A dividing head's crank turns the work through a 40:1 worm drive. An interchangeable plate with circles of holes measures part turns of the crank. This one supplies the circles of 15, 16, 17, 18, 19 and 20 holes used by published indexing tables.

- It fits a 19.95 mm pilot and lies on a flat hub face with three M4 threads, equally spaced at 15.5 mm radius.
- Its front must stand 5 mm from the hub's face. A ring 36 mm across slides on that front, round the pilot.
- The index needle is 3.1 mm in diameter and enters 3.5 mm. It can be set to any radius from 22 to 51 mm, but the arms that mark off holes reach only 45 mm.
- The needle's side load is about 2.5 N m / 0.0255 m = 98 N (estimated).
- The machine table is 65 mm from the pilot's axis.
- Users change plates by hand, among chips. 2,000 a year.

Six circles have to fit between the sliding ring and the 45 mm reach of the arms. I space them 3.9 mm apart, from 25.5 to 45 mm radius. The plate is 95 mm across and stays well above the table.

The holes are 3.2 mm, a stock drill size that gives the needle 0.1 mm of clearance. The worm drive forgives small errors: a hole 0.05 mm out at 25.5 mm radius turns the crank by 404 seconds of arc, and the work by a fortieth of that, 10 seconds.

The needle bears on its hole with 98 / (3.1 × 3.5) = 9 MPa. C45 steel carries that without hardening, so the plate is simply turned, drilled, engraved and ground.

It is 5 mm thick, to suit the ring, and the holes go right through. The 20 mm bore centres it on the pilot. Three countersunk holes set the M4 heads flush with the face, because the ring sweeps over them.

All circles start on one radial line, where 0.7 mm of metal remains between holes.

The circles differ by only one hole, and a needle set in the wrong one spoils the work. Without numbers, the user would have to count up to 20 holes to be sure. Each circle's count is therefore engraved in the front beside its first hole, in figures 2 mm high and 0.2 mm deep. The numbers end 3.5 mm from that hole's edge, and at least 7 mm is free there before the circle's next hole.

CAD program (CadQuery, mm):

```python
"""Spare plate a."""

import cadquery as cq

TILT = 42
CRANK_ANGLE = 267
HUB_FACE = 57
PILOT_D = 20
PLATE_D, PLATE_T, PLATE_HOLE, PLATE_FIRST_R, PLATE_STEP = 95, 5, 3.2, 25.5, 3.9
CIRCLES_A = (15, 16, 17, 18, 19, 20)
CIRCLES_C = (37, 39, 41, 43, 47, 49)
PLATE_ROW = CRANK_ANGLE - TILT - 15 * 360 / CIRCLES_C[-1]
FIGURE_H, FIGURE_LINE, FIGURE_DEEP, FIGURE_AT, FIGURE_PITCH = 2, 0.25, 0.2, 2.5, 1.6
FIGURES = {  # the engraver's path, from the lower left, in steps of half the height
    "0": ((0, 0), (1, 0), (1, 2), (0, 2), (0, 0)),
    "1": ((1, 0), (1, 2)),
    "2": ((0, 2), (1, 2), (1, 1), (0, 1), (0, 0), (1, 0)),
    "5": ((1, 2), (0, 2), (0, 1), (1, 1), (1, 0), (0, 0)),
    "6": ((1, 2), (0, 2), (0, 0), (1, 0), (1, 1), (0, 1)),
    "7": ((0, 2), (1, 2), (1, 0)),
    "8": ((0, 1), (0, 0), (1, 0), (1, 2), (0, 2), (0, 1), (1, 1)),
    "9": ((1, 1), (0, 1), (0, 2), (1, 2), (1, 0), (0, 0)),
}


def plate_holes(plate, circles):
    for k, count in enumerate(circles):
        plate = (
            plate.faces(">Z").workplane()
            .polarArray(PLATE_FIRST_R + k * PLATE_STEP, PLATE_ROW, 360, count)
            .hole(PLATE_HOLE)
        )
    return plate


def countersunk(plate):
    """Holes for ISO 10642 M4."""
    return (
        plate.faces(">Z").workplane()
        .polarArray(15.5, 107, 360, 3)
        .cskHole(4.5, 4.5 + 2 * 2.25, 90)
    )


def numbered(plate, circles):
    """Each circle's count, engraved clockwise of its first hole, with its top outward."""
    step = (FIGURE_H - FIGURE_LINE) / 2
    for k, count in enumerate(circles):
        for n, figure in enumerate(str(count)):
            x = FIGURE_AT + n * FIGURE_PITCH
            y = PLATE_FIRST_R + k * PLATE_STEP - step
            path = FIGURES[figure]
            for (x0, y0), (x1, y1) in zip(path, path[1:]):
                middle = (x + step * (x0 + x1) / 2, y + step * (y0 + y1) / 2, HUB_FACE + PLATE_T)
                line = (
                    cq.Workplane("XY", origin=middle)
                    .box(step * abs(x1 - x0) + FIGURE_LINE, step * abs(y1 - y0) + FIGURE_LINE, 2 * FIGURE_DEEP)
                    .rotate((0, 0, 0), (0, 0, 1), PLATE_ROW - 90)
                )
                plate = plate.cut(line)
    return plate


circles = CIRCLES_A

plate = (
    cq.Workplane("XY", origin=(0, 0, HUB_FACE))
    .circle(PLATE_D / 2)
    .circle(PILOT_D / 2)
    .extrude(PLATE_T)
)
plate = plate_holes(plate, circles)
plate = countersunk(plate)
plate = numbered(plate, circles)

result = plate
```
